This part closes the front of a small servo motor, carries its front bearing and bolts it to a machine. 12,000 a year. Datum: mounting face, on the shaft axis.

- Machine: 50 H7 bore for a pilot 2.5 mm high; four M4 screws on a 60 mm circle, on the diagonals of a 54 mm square face.
- Motor frame: its face lies 5 mm behind the datum. It has a 50 mm bore and M2.5 threads at (24.4, −14.4) mm, seen from the machine, and at each quarter turn from there. Nothing may stand proud of the mounting face there.
- Bearing 28 x 8 mm, front face 3.5 mm behind the datum, held both ways, with a 0.3 mm shim behind it. Load 260 N across, 80 N rearward.
- Lip seal 25 x 4.5 mm, flush with the pilot's face.
- The winding's insulator begins 14.4 mm behind the datum at its outer wall, and 15.2 mm behind it within 17 mm radius; small pegs at its rim, outside 22.5 mm radius, reach up to 12.2 mm.
- IP65, frame at about 90 °C.

The bearing, seal and pilot must share one axis, so their seats are turned on a die casting in A380. At this volume the die pays, and it forms the pockets that a bar part would need milled.

A ring 1.5 mm thick with a 23.5 mm bore separates seal and bearing and is the shoulder for both. Behind the bearing a 1.3 mm groove takes a 28 mm circlip. The boss ends at 14.2 mm, 1 mm clear of the winding's insulator.

Pilot and flange together would be 7.5 mm of solid metal, which casts poorly. Four pockets from the front leave a 3 mm web, and the ribs between them are cored from behind to 3 mm as well.

A 49.96 mm spigot, 4.5 mm long, centres the frame. Its 48.4 mm gland squeezes an O-ring of 1 mm cord by a fifth. The M2.5 heads, 2.5 mm high, sit in notches 3.3 mm deep, below the mounting face.

The model, in CadQuery:

```python
"""Front flange. Origin in the mounting face, +Z toward the machine."""

from math import cos, radians, sin, tan
import cadquery as cq

frame_w = 54
cover_h, housing_h, frame_h, flange_t = 33, 27, 68, 5
tie_x, tie_y = 24.4, 14.4  # M2.5 screws into the motor frame
tie_hole = 2.8
notch_w, notch_h = 5.4, 3.3
seam = 0.3
core_draft = 1.5
pocket_draft = 3
cast_fillet = 0.8
z_frame = cover_h + housing_h
z_flange = z_frame + frame_h
z_face = z_flange + flange_t
spigot_d = 49.96
spigot_id = 46
spigot_h = 4.5
gland_d, gland_w, gland_at = 48.4, 1.3, 1.6
lead_in = 0.4
pilot_d, pilot_h = 49.99, 2.5
mount_pcd, mount_hole, flange_corner_d, flange_corner_r = 60, 4.5, 71.5, 2
pocket_ri, pocket_ro, rib_w, pocket_corner = 15.5, 22.5, 8, 1.2
pocket_depth = 4.5
rib_core_r, rib_core_d, rib_core_h = 20, 4.4, 4.5  # the ribs are cored from behind
seal_d, seal_h = 25, 4.5
seal_stop_d, seal_stop_h = 23.5, 1.5
front_od = 28
front_w = 8
front_boss_d, front_boss_h = 33.5, 14.2
bore_clip_d, bore_clip_t, bore_clip_groove = 29.4, 1.2, 1.3  # DIN 472 28 x 1.2
z_seal = z_face + pilot_h - seal_h
front_shim_t = 0.3
z_front = z_seal - seal_stop_h - front_w
z_clip = z_front - front_shim_t - bore_clip_t


def polar(r, angle):
    return r * cos(radians(angle)), r * sin(radians(angle))


def circle_of(r, count, start=0):
    return [polar(r, start + 360 * k / count) for k in range(count)]


def pinwheel(x, y):
    return [(x, y), (-y, x), (-x, -y), (y, -x)]


def lean(height, draft):
    return height * tan(radians(draft))


frame_ties = pinwheel(tie_x, -tie_y)
mount_holes = circle_of(mount_pcd / 2, 4, 45)


def turned(points, rounded=()):
    """A turned solid, from (radius, height) corners; those in rounded get a casting's fillet."""
    section = cq.Sketch().polygon([*points, points[0]])
    for x, y in rounded:
        section = section.vertices(cq.selectors.NearestToPointSelector((x, y, 0))).fillet(cast_fillet).reset()
    return cq.Workplane("XZ").placeSketch(section).revolve(360, (0, 0, 0), (0, 1, 0))


def spigot(z, way):
    """Outside of a spigot with its O-ring gland, from the joint face at z to its end."""
    r, root = spigot_d / 2, gland_d / 2
    steps = [(r, 0), (r, gland_at), (root, gland_at), (root, gland_at + gland_w), (r, gland_at + gland_w),
             (r, spigot_h - lead_in), (r - lead_in, spigot_h)]
    return [(radius, z + way * h) for radius, h in steps]


def pilot_pocket():
    """One of the four pockets between the ribs, reaching a little above the pilot."""
    past = 1
    grow = lean(past, pocket_draft)
    corner = (rib_w / 2 - grow) / sin(radians(45))
    mouth = (
        cq.Sketch()
        .circle(pocket_ro + grow)
        .circle(pocket_ri - grow, mode="s")
        .polygon([(0, corner), (frame_w, corner + frame_w), (-frame_w, corner + frame_w), (0, corner)], mode="i")
        .vertices()
        .fillet(pocket_corner + grow)
    )
    return (
        cq.Workplane("XY", origin=(0, 0, pilot_h + past))
        .placeSketch(mouth)
        .extrude(-past - pocket_depth, taper=pocket_draft)
        .faces("<Z")
        .edges()
        .fillet(cast_fillet)
    )


def flange_back():
    """The cast hollow behind the flange, from the spigot's inside over the web to the bearing boss."""
    web, end = -flange_t, -flange_t - spigot_h
    return [(spigot_id / 2, end), (spigot_id / 2 - lean(spigot_h, pocket_draft), web),
            (front_boss_d / 2 + lean(front_boss_h - flange_t, core_draft), web),
            (front_boss_d / 2, -front_boss_h)]


seat, shoulder, seal_floor = front_od / 2, z_front + front_w - z_face, z_seal - z_face
clip, back = z_clip + bore_clip_groove - z_face, flange_back()

outline = (
    cq.Sketch()
    .rect(frame_w, frame_w)
    .circle(flange_corner_d / 2, mode="i")
    .vertices()
    .fillet(flange_corner_r)
)
plate = cq.Workplane("XY", origin=(0, 0, -flange_t)).placeSketch(outline).extrude(flange_t, taper=core_draft)
pilot = turned([(0, pilot_h), (pilot_d / 2 - seam, pilot_h), (pilot_d / 2, pilot_h - seam), (pilot_d / 2, 0), (0, 0)])
hub = turned([(0, 0), (spigot_d / 2, 0), *spigot(-flange_t, -1)[1:], *back, (0, -front_boss_h)], back[1:3])
bore = turned([
    (0, pilot_h), (seal_d / 2 + seam, pilot_h), (seal_d / 2, pilot_h - seam), (seal_d / 2, seal_floor),
    (seal_stop_d / 2, seal_floor), (seal_stop_d / 2, shoulder), (seat, shoulder), (seat, clip),
    (bore_clip_d / 2, clip), (bore_clip_d / 2, clip - bore_clip_groove), (seat, clip - bore_clip_groove),
    (seat, lead_in - front_boss_h), (seat + lead_in, -front_boss_h), (0, -front_boss_h)])
flange = plate.union(pilot).union(hub).cut(bore)

pocket = pilot_pocket()
notch = (
    cq.Workplane("XY")
    .pushPoints([(tie_x + notch_w / 2, -tie_y)])
    .slot2D(2 * notch_w, notch_w)
    .extrude(-notch_h, taper=pocket_draft)
)
for k in range(4):
    flange = flange.cut(pocket.rotate((0, 0, 0), (0, 0, 1), 90 * k))
    flange = flange.cut(notch.rotate((0, 0, 0), (0, 0, 1), 90 * k))

core_ribs = (
    cq.Workplane("XY", origin=(0, 0, -flange_t))
    .pushPoints(circle_of(rib_core_r, 4, 45))
    .circle(rib_core_d / 2)
    .extrude(rib_core_h, taper=pocket_draft)
)
flange = flange.cut(core_ribs)

flange = flange.copyWorkplane(cq.Workplane("XY")).pushPoints(mount_holes).hole(mount_hole)
flange = flange.copyWorkplane(cq.Workplane("XY")).pushPoints(frame_ties).hole(tie_hole)

result = flange
```
